On a squeezed nail tip cutter this piece closes the top of the head and keeps the lever's loose pivot pin from sliding out. Take the front edge of the body's flat lips as datum, with heights from their top face. An M3 screw with a 7 mm washer clamps the piece at 5 mm back. The pin, 9 mm long and 3 mm thick, lies across the tool at 27.5 mm back and 14 mm up, in cheeks 8.9 mm wide over their outsides there. The cheeks' front edges rise at 62 degrees from 16.7 mm back, 0.9 mm up, and the cheeks widen downward by 14 degrees a side. A 1.5 mm link moves in the middle plane from 10.6 mm back and stands 2 mm above the lips. With the lever open, its back begins on a line from (18.7, 21.7) to (27.5, 17.0); the piece must catch it about 3 degrees further on. Forces are light. 200,000 a year; solvents and damp.

The forces are small and the piece is in full view, so it is a strip of 1 mm 430 stainless, blanked, bent, slotted and polished, with no plating to flake.

The flat foot is 13 mm wide and lies on the lips under the screw. From there the strip bends up at 62 degrees, parallel to the cheeks' front edges and 1 mm clear of them. The bend has a 6 mm radius, gentle for this sheet.

Two round ears of 3.4 mm radius straddle the cheeks and cover both ends of the pin, so the pin needs no head or riveting. They splay by 9 degrees a side. The top end stops 0.25 mm short of the open lever's back, which gives the catch at about 3 degrees.

A slot 2.6 mm wide runs from the 3.2 mm screw hole up through the bend and clears the link. The washer bridges it under the screw's head.

The model, in FreeCAD:

```python
"""Cover. x runs back from the tool's nose, z up from the body's underside: the front edge of the lips' top face is at x = 16, z = 5.5."""

import FreeCAD as App
import Part
from FreeCAD import Vector
from math import cos, radians, sin, sqrt, tan

SHEET = 1  # body and cover
HOLDER_T = 1.9
HOLDER_Z = SHEET + 0.1  # the holder, the lower of two plates under the lips, lies 0.1 mm above the body's floor
SHEAR_Z = HOLDER_Z + HOLDER_T  # the blade runs on the holder
SPACER_T = 1.5
SLOT_W, SLOT_R = 2.6, 0.5  # room for the link
SCREW_X, SCREW_HOLE = 21, 3.2
FRONT = 16
CHEEK_X = 31
LIP_Z = SHEAR_Z + SPACER_T + SHEET
COVER_W, COVER_Z, COVER_R, SLOT_END = 13, LIP_Z + SHEET, 6, 33.5
FOOT, SLOPE, FLARE = (30.5, COVER_Z), 62, 9  # where the slope begins, its angle, and the ears' splay
COVER_ROWS = [(3.6, 8.3, 2), (8.5, 6.9, 2.3), (13.5, 5.7, 2.6), (20, 4.4, 2.6), (26, 3.3, 2.6)]
EAR_S, EAR_R, EAR_L = 16.6, 3.4, 7.4
CHEEK_GAP = 2  # from the cover's face to the cheeks' front edges


def turned(point, angle, origin):
    """Where a point of a piece lies in x and z, when the piece is turned by angle and set on origin."""
    c, s = cos(radians(angle)), sin(radians(angle))
    return Vector(origin[0] + c * point[0] - s * point[1], 0, origin[1] + s * point[0] + c * point[1])


def slab(edges):
    """The solid within an outline in the plane y = 0, extruded by COVER_W to each side."""
    face = Part.Face(Part.Wire(edges))
    return face.translated(Vector(0, -COVER_W, 0)).extrude(Vector(0, 2 * COVER_W, 0))


def loft_sections(sections):
    """A smooth solid along x through U sections: x, one side as (y, z) from the floor up, corner radius."""
    flare = radians(FLARE)
    half_turn = radians(90 - FLARE) / 2
    wires = []
    for x, side, radius in sections:
        (y, z), (top_y, top_z) = side
        setback = radius * tan(half_turn)
        right = [
            Vector(x, y - setback, z),
            Vector(x, y - setback + radius * sin(half_turn), z + radius * (1 - cos(half_turn))),
            Vector(x, y + setback * sin(flare), z + setback * cos(flare)),
            Vector(x, top_y, top_z),
        ]
        left = [Vector(p.x, -p.y, p.z) for p in right]
        wires.append(Part.Wire([
            Part.Arc(*right[:3]).toShape(),
            *Part.makePolygon([right[2], right[3], left[3], left[2]]).Edges,
            Part.Arc(left[2], left[1], left[0]).toShape(),
            Part.makeLine(left[0], right[0]),
        ]))
    return Part.makeLoft(wires, True, False, False, 8)


def hood(inset=0):
    """The solid under the cover's outer face, or inset from it: flat, bend and arched slope."""
    arch = loft_sections([(s, [(half - inset + z * tan(radians(FLARE)), z) for z in (inset, 25)], radius - inset) for s, half, radius in COVER_ROWS])
    arch = (
        arch.rotated(Vector(0, 0, 0), Vector(1, 0, 0), 180)
        .rotated(Vector(0, 0, 0), Vector(0, 1, 0), -SLOPE)
        .translated(Vector(FOOT[0], 0, FOOT[1]))
    )
    start = COVER_ROWS[0][0]
    top, heel = (turned((start, -depth), SLOPE, FOOT) for depth in (inset, 20))
    flat_end = Vector(FOOT[0] - start, 0, COVER_Z - inset)
    radius = COVER_R + inset
    sagitta = radius - sqrt(radius**2 - (top.distanceToPoint(flat_end) / 2) ** 2)
    half_slope = radians(SLOPE / 2)
    middle = (flat_end + top) * 0.5 + Vector(sin(half_slope), 0, -cos(half_slope)) * sagitta
    bend = Part.Arc(flat_end, middle, top).toShape()
    rest = Part.makePolygon([
        top,
        heel,
        Vector(FRONT - 2, 0, heel.z),
        Vector(FRONT - 2, 0, COVER_Z - inset),
        flat_end,
    ])
    return slab([bend, *rest.Edges]).fuse(arch)


def keyhole(end):
    """The screw's hole, and the slot for the link behind it."""
    slot = Part.makeBox(end - SCREW_X, SLOT_W, 20, Vector(SCREW_X, -SLOT_W / 2, 0))
    slot = slot.makeFillet(SLOT_R, [e for e in slot.Edges if abs(e.tangentAt(e.FirstParameter).z) > 0.9])
    return Part.makeCylinder(SCREW_HOLE / 2, 20, Vector(SCREW_X, 0, 0)).fuse(slot)


ear = EAR_R - EAR_L
edge = [(COVER_ROWS[0][0], -SHEET - 0.1), (EAR_S - EAR_R, -CHEEK_GAP), (EAR_S - EAR_R, ear), (EAR_S + EAR_R, ear), (EAR_S + EAR_R, SHEET)]
outline = [turned(p, SLOPE, FOOT) for p in edge]
front = Part.makePolygon([
    outline[3],
    outline[4],
    Vector(FRONT, 0, COVER_Z + SHEET),
    Vector(FRONT, 0, 0),
    Vector(CHEEK_X, 0, 0),
    *outline[:3],
])
ear_end = Part.Arc(outline[2], turned((EAR_S, -EAR_L), SLOPE, FOOT), outline[3]).toShape()
profile = slab([*front.Edges, ear_end])
# the strip's edges, up to the ears
sides = [
    Part.makeBox(outline[1].x, COVER_W, 30, Vector(0, y, 0))
    for y in (COVER_W / 2, -1.5 * COVER_W)
]
cover = (
    hood()
    .cut(hood(SHEET))
    .common(profile)
    .cut(sides[0])
    .cut(sides[1])
    .cut(keyhole(SLOT_END))
)

result = cover
Part.show(result)
```
